A hand lever on a floor scrubber lifts the squeegee, and this part guides the lever and holds it in the raised position. It fixes into a blind M8 thread, 16 mm deep, behind a 5 mm steel plate with an 8.5 mm hole; from that plate's face outwards come a 2.5 mm nylon washer of 10.5 bore and the 5 mm lever, whose curved slot is 10.3 mm wide and ends in a 15.4 mm round hole. At the end of its stroke the lever leans 3.4 mm away from the plate and must then be held against about 100 N along the slot, but never come off, although a 22.6 mm hole in it has to pass over the part at assembly. Wet hands and cleaner reach it; 2,000 a year.

The lever needs three things in a row: something to slide on, something to hook over and something that stops it. So the part is a stepped screw, turned from 19 mm hexagon bar in one chucking. Stainless 303 machines well and needs no plating that the lever would rub off.

- The shoulder is 10 mm in diameter and 7.8 long. Washer and lever take 7.5 mm of it, so the lever slides with 0.3 mm of play.
- The collar is 15 mm in diameter and 3.5 long. When the lever leans out, its round hole drops over the collar and can't slide back.
- The head keeps the bar's hexagon, 4 mm thick. Its corners measure 21.9 mm, so the 22.6 mm hole passes over it, while the 15.4 mm one does not.

The M8 thread reaches 16 mm from the shoulder, 11 of them in the blind thread, with an undercut so that the shoulder seats.

The model, in OpenSCAD:

```openscad
// Lever catch.

$fn = 96;

CATCH_THREAD = 16;
shoulder = 7.8;  // end of the shoulder
collar = 15;     // the collar's diameter
end = 11.3;      // and end
flats = 19;      // the head's flats
top = 15.3;      // and end

eps = 0.01;

// A profile of [r, z] turned about z.
module turned(corners) {
    rotate_extrude()
        polygon(corners);
}

module hexagon(flats, start, end) {
    translate([0, 0, start])
        cylinder(d = 2 * flats / sqrt(3), h = end - start, $fn = 6);
}

union() {
    turned([
        [0, -CATCH_THREAD],
        [3.2, -CATCH_THREAD],
        [4, 0.8 - CATCH_THREAD],
        [4, -2],
        [3.2, -2],
        [3.2, 0],
        [5, 0],
        [5, shoulder],
        [collar / 2, shoulder],
        [collar / 2, end + eps],  // runs into the head
        [0, end + eps]
    ]);
    hexagon(flats, end, top);
}
```
